Each pole of our car charger has a plug-in joint: a copper blade, 8 mm wide and 1.5 mm thick, slides between two identical spring leaves. Design the leaf. A pair carries 32 A.

The leaves lie on opposite sides of a brass bar, 11 mm thick and 16 mm high, and reach beyond its end. Distances are from that end. The bar has two 3.1 mm cross holes for rivets, 4.5 and 12.5 mm back from the end at mid-height. The rivet heads are 5.2 mm across.

The blade runs in the bar's middle plane. It first enters across the leaves' width, then slides 8 mm toward the bar. Seated, it covers 11.5 to 19.5 mm beyond the end; the earth blade covers 9.5 to 17.5 mm. A moulded rim rises 1.8 mm above the bar's underside, and the leaf must clear it.

The joint has to keep its grip for years, outdoors at −30 to +50 °C. Quantity: 1,000,000 a year.

The leaf must be spring and conductor at once. Beryllium copper does both, and strip bought mill-hardened needs no heat treatment after forming. A progressive die blanks and bends it. Leaf and blade are then silver-plated, because bare copper alloy tarnishes outdoors and the joint would run hot. The inside bend radius is 2 mm, over three times the 0.6 mm thickness.

The leaf is 12 mm wide, which clears the rim by 0.2 mm. A 1 mm slit splits it from the bar's end to the tip, so each blade is gripped by four fingers that seat separately. Two fingers give 11 × 0.6 = 6.6 mm², or 2.4 A/mm² at 16 A.

The arm leans in 23° and touches 14.4 mm beyond the bar, where both seated blades lie. Free, a pair stands 0.4 mm apart, so the blade pushes each leaf out by about 0.53 mm. Measured from the rivet head's edge, a finger presses with 3 × 128,000 × 0.1 × 0.53 / 16.3³ ≈ 4.7 N.

The tips turn out 30° and open to 3.5 mm, to lead the blade in.

The model, in build123d:

```python
"""Contact leaf. Drawn free: the blade springs each leaf back by 0.5.

Y runs along the bar toward the blade. Its zero is the rivet hole nearest the bar's end, 4.5 back from that end.
Z points away from the bar, whose side lies at z = 0.
"""

from build123d import *

RIVET_HOLE = 3.1
RIVET_PITCH = 8
LEAF_W, LEAF_T, LEAF_R, LEAF_HEEL, LEAF_SLIT, LEAF_SLIT_Y = 12, 0.6, 2, 14, 1, 5
LEAF_RUNS = [(20, 0), (14.2, 23), (3.5, -30)]  # length and lean of foot, arm and lead-in


def across(y):
    """The plane square to the bar at y, with X and Z as its axes; it faces -Y."""
    return Plane.XZ.offset(-y)


points = [Vector(-LEAF_HEEL, LEAF_T / 2)]
for length, lean in LEAF_RUNS:
    points.append(points[-1] + Vector(length, 0).rotate(Axis.Z, -lean))
with BuildPart() as leaf:
    with BuildLine(Plane.YZ):
        FilletPolyline(*[(p.X, p.Y) for p in points], radius=LEAF_R + LEAF_T / 2)
    with BuildSketch(across(-LEAF_HEEL)):
        Rectangle(LEAF_W, LEAF_T, align=(Align.CENTER, Align.MIN))
    sweep()
    with Locations((0, 0), (0, -RIVET_PITCH)):
        Hole(RIVET_HOLE / 2)
    with BuildSketch(), Locations((0, LEAF_SLIT_Y + 10)):
        SlotCenterToCenter(20, LEAF_SLIT, rotation=90)
    extrude(amount=10, both=True, mode=Mode.SUBTRACT)

result = leaf.part
```
